- A toggle hook holds a drone's spray tank to its flight platform. This cross pin links the hook's hand lever to the U-shaped rod that does the pulling.
- Datum: the middle of the pin.
- The lever has two cheeks with 12.2 mm bores; their outer faces are 21 mm either side of the datum. The pin rocks in them as the lever turns 90°.
- The rod's two legs are 6 mm thick with M6 threads, 32 mm either side of the datum, and cross the pin at right angles. Bending lets their spacing stray by 0.6 mm. A nut, 10 mm across flats, sits above and below the pin on each leg and sets the hook's pull.
- Worst pull: 1.1 kN, shared by the legs.
- Wet with crop chemicals and hosed daily.
- Yearly need: 8,000.

Plain round bar already has the shape, so the pin is sawn from 12 mm bright bar and only cross-drilled. The 303 grade drills easily and needs no coating that would wear off in the bores. With 0.2 mm of play it rocks freely.

The holes are 7 mm, not the usual 6.6 mm for M6. A 6.6 mm hole leaves 0.3 mm round each leg, so the pair just absorbs the 0.6 mm stray and nothing is left for drilling error. At 7 mm the pair takes 1 mm.

The length is 78 mm. Each end stands 7 mm past its hole's centre, which supports the nut to its edge along the pin's top line.

Each leg pulls with 550 N, 11 mm outside a cheek. That is 6.1 N m on a section of 170 mm³, or 36 MPa, so the diameter has ample reserve.

CAD program (OpenSCAD, mm):

```openscad
// Hook trunnion.

$fn = 96;

SIDES = [-1, 1];
eps = 1;

BAIL_HALF = 32;
TRUNNION_D = 12;
TRUNNION_HALF = BAIL_HALF + 7;
BAIL_HOLE = 7;  // ISO 273 coarse: the spacing of the bent legs strays by 0.6

module trunnion() {
    difference() {
        rotate([0, 90, 0])
            cylinder(d = TRUNNION_D, h = 2 * TRUNNION_HALF, center = true);
        for (s = SIDES)
            translate([s * BAIL_HALF, 0, 0])
                cylinder(d = BAIL_HOLE, h = TRUNNION_D + 2 * eps, center = true);
    }
}

trunnion();
```
